- Rear locating pin of a drone's detachable wing. It stops the wing from twisting about its main spar, and guides an electrical plug home.
- Datum: y outboard from the aircraft's centre.
- On the body: a fixed spar, reamed to 14 mm, open at y 676. A socket fills the bore up to y 598.
- In the wing: ribs at y 678 to 684 and 900 to 906, both bonded to the pin.
- A plug body of 11.9 mm sits inside the inner end; three servo wires run on from it through the pin.
- Another screw sets the wing along the span, so the pin must not reach the socket's face.
- Load: about 20 N up or down.
- Fitted and removed at every trip. 80 a year.

Wires have to run through it, so the pin is a tube: drawn aluminium of 14 x 1, whose 12 mm bore takes the plug. It is sawn to 310 mm and ground outside to 13.9 mm. That leaves 0.1 mm in the reamed spar, enough to slide by hand after many trips without much play.

It runs from y 600 to y 910. The inner end stays 2 mm off the socket's face, so the wing's screw alone decides the position along the span. The spar holds 76 mm of it, over five diameters, and the outer end stands 4 mm through the second rib for glue.

If the whole 20 N acted at that far rib, the bending moment at the spar's mouth would be 20 x 227 = 4,540 N mm. That is 39 MPa on 117 mm³, well within the alloy.

CAD program (build123d, mm):

```python
"""Wing pin, drawn along z: z here is the brief's y, outboard from the aircraft's centre."""

import math
from build123d import *

SIDES = (-1, 1)
CLEAR = {2: 2.4, 3: 3.4, 4: 4.5, 5: 5.5}  # ISO 273 clearance holes
GLUE = 0.1  # bond line
HUB_Y = 415
SECTION_HALF, SECTION_GAP = 260, 3
SECTION_OUT = HUB_Y + SECTION_HALF
ROOT_Y = SECTION_OUT + SECTION_GAP
TIP_Y = 1640
SPAR, REAR_SPAR, FLAP_TUBE, SLEEVE = (30, 1.6), (16, 1.1), (20, 1.1), (36, 1)
END_PLAY = 1  # of the flaps along their spar
WING_TUBE, WING_PIN, TIP_SPAR = (27, 1), (14, 1), (16, 1)
PLUG_PLAY = 0.1  # wing tube and pin are ground this far under the honed and reamed ends of the spars
SPAR_END, WING_SCREW_Y, PLUG_IN_Y, PIN_IN_Y = 712, 698, 555, 600
ROOT_GAP = 2  # left at the rear spar's end and under tube and pin, so that the wing screw alone sets a wing along the span
ROOT_SOCKET_L = 20
TIP_SPAR_IN = 20
INNER_RIB_Y = 900
RIB_T = 6
TILT_BEARING = (30, 42, 7)
FRAME_Y, FRAME_T = 35, 8
FRAME_OUT = FRAME_Y + FRAME_T
CUP_Y = FRAME_OUT + 3
REAR_ROTOR_X = 825
BOOM, BOOM_Z, BOOM_X = (45, 1), 360, (212, 1250)
DIHEDRAL, TAIL_SWEEP, TAIL_HINGE, TAIL_SPAN = 28, 8, (1230, 75), 470
TAIL_SPAR = (12, 1)
TAIL_SPAR_X = -45
TAIL_SOCKET = 77
TAIL_TIP_IN = 12
TAIL_LEAD_X = -88
TUBE_GROMMET = (7, 9.9, 4, 14, 1)
BOOM_LEAD_X = REAR_ROTOR_X - 55
STRUT = (16, 1)
STRUT_FOOT = (66, 197)
STRUT_HEAD = (1140, 380)
FORK_PIN = 7
FORK_L = 28
STRUT_PINS = math.dist(STRUT_FOOT, STRUT_HEAD)
STRUT_L = STRUT_PINS - 2 * (FORK_L - FORK_PIN)
UP = (0, 0, 1)
DOWN = (0, 0, -1)
AFT = (1, 0, 0)


def polar(r, degrees):
    return r * math.cos(math.radians(degrees)), r * math.sin(math.radians(degrees))


def toward(point, axis, x=None):
    """A place at point whose z runs along axis."""
    return Location(Plane(point, x_dir=x, z_dir=axis))


def across(x, z=0):
    """For a plate drawn in end view, which stands from x aft."""
    return toward((x, 0, z), AFT, (0, 1, 0))


def spot(place, *point):
    return (place * Pos(*point)).position


def way(place, *direction):
    return spot(place, *direction) - place.position


def drilled(at, along, d, depth):
    return dict(at=tuple(at), along=tuple(along), d=d, depth=depth)


def reamed(at, along, d, depth):
    return dict(drilled(at, along, d, depth), reamed=True)


def drill(holes):
    """Cuts these holes in the piece that is being built. A blind thread has its pilot hole under it."""
    cutters = []
    for hole in holes:
        start = Plane(hole["at"], z_dir=hole["along"])
        cutters.append(Solid.make_cylinder(hole["d"] / 2, hole["depth"], start))
        if hole.get("pilot"):
            cutters.append(Solid.make_cylinder((hole["d"] - hole["thread"]) / 2, hole["pilot"], start.offset(hole["depth"])))
    if cutters:
        add(cutters, mode=Mode.SUBTRACT)


def tail_place(s):
    return Pos(0, 0, BOOM_Z) * Rot(s * DIHEDRAL, 0, 0) * Pos(TAIL_HINGE[0], s * TAIL_HINGE[1], 0) * Rot(0, 0, -s * TAIL_SWEEP)


def tube(size, start, end, holes=(), ground=0):
    d, wall = size
    with BuildPart() as piece:
        with BuildSketch(Plane.XY.offset(start)):
            Circle((d - ground) / 2)
            Circle(d / 2 - wall, mode=Mode.SUBTRACT)
        extrude(amount=end - start)
        drill(holes)
    return piece.part


def wall_hole(size, z, angle, d):
    """Through one wall of a tube."""
    x, y = polar(size[0] / 2, angle)
    return drilled((x, y, z), Vector(-x, -y).normalized(), d, size[0] / 2)


TAIL_LEAD = spot(tail_place(1), TAIL_LEAD_X, -TAIL_HINGE[1] + 10, 0).X
BOOM_LEAD_HOLES = [wall_hole(BOOM, x, a, TUBE_GROMMET[1] + GLUE) for x, a in ((BOOM_LEAD_X, 270), (TAIL_LEAD, 180 - DIHEDRAL), (TAIL_LEAD, DIHEDRAL))]


def tail_spar_seats(x, depth):
    """In the boom's axes, taken from x; they start outside its wall."""
    panels = {s: across(x, BOOM_Z).inverse() * tail_place(s) for s in SIDES}
    return [drilled(spot(panel, TAIL_SPAR_X, s * (23 - TAIL_SOCKET), 0), way(panel, 0, -s, 0), TAIL_SPAR[0] + 2 * GLUE, depth) for s, panel in panels.items()]


FLAP_BUSH = (16, 18, 17, 24, 1)  # bore, outside, length, flange and its thickness
FLAP_TUBE_Y = (FRAME_OUT + FLAP_BUSH[4] + 0.1, ROOT_Y - FLAP_BUSH[4] - END_PLAY)
WING_SCREW_HOLE = 5.1  # a close fit, since it takes the struts' thrust
REAR_SPAR_END = ROOT_Y - ROOT_GAP
ROOT_SOCKET_Y = PIN_IN_Y - ROOT_GAP - ROOT_SOCKET_L
PIN_SEATS = [reamed((0, 0, s * REAR_SPAR_END), (0, 0, -s), WING_PIN[0], REAR_SPAR_END - ROOT_SOCKET_Y) for s in SIDES]
SLEEVE_SHORT = TILT_BEARING[2] + 0.5  # of the mouths of its cups
WING_TIP_SCREW_Y, TAIL_TIP_SCREW_Y = TIP_Y + TIP_SPAR_IN / 2, TAIL_SPAN + TAIL_TIP_IN / 2
TUBES = {
    "Front spar": (SPAR, -SPAR_END, SPAR_END, [wall_hole(SPAR, s * WING_SCREW_Y, 270, WING_SCREW_HOLE) for s in SIDES]),
    "Rear spar": (REAR_SPAR, -REAR_SPAR_END, REAR_SPAR_END, [wall_hole(REAR_SPAR, 0, 180, TUBE_GROMMET[1] + GLUE), *PIN_SEATS]),
    "Boom": (BOOM, *BOOM_X, BOOM_LEAD_HOLES + tail_spar_seats(0, 16)),
    "Flap tube": (FLAP_TUBE, *FLAP_TUBE_Y, [reamed((0, 0, y), along, FLAP_BUSH[1], FLAP_BUSH[2]) for y, along in zip(FLAP_TUBE_Y, (UP, DOWN))]),
    "Drive sleeve": (SLEEVE, CUP_Y + SLEEVE_SHORT, SECTION_OUT - SLEEVE_SHORT, []),
    "Wing tube": (WING_TUBE, PLUG_IN_Y, STRUT_HEAD[0] + 10, [wall_hole(WING_TUBE, WING_SCREW_Y, 0, CLEAR[5])]),
    "Wing pin": (WING_PIN, PIN_IN_Y, INNER_RIB_Y + RIB_T + 4, []),
    "Tip spar": (TIP_SPAR, INNER_RIB_Y - 4, TIP_Y + TIP_SPAR_IN, [wall_hole(TIP_SPAR, WING_TIP_SCREW_Y, 0, CLEAR[3])]),
    "Tail spar": (TAIL_SPAR, -TAIL_SOCKET, TAIL_SPAN + TAIL_TIP_IN, [wall_hole(TAIL_SPAR, TAIL_TIP_SCREW_Y, a, CLEAR[3]) for a in (0, 180)]),
    "Strut": (STRUT, 0, STRUT_L, []),
}

result = tube(*TUBES['Wing pin'], PLUG_PLAY)
```
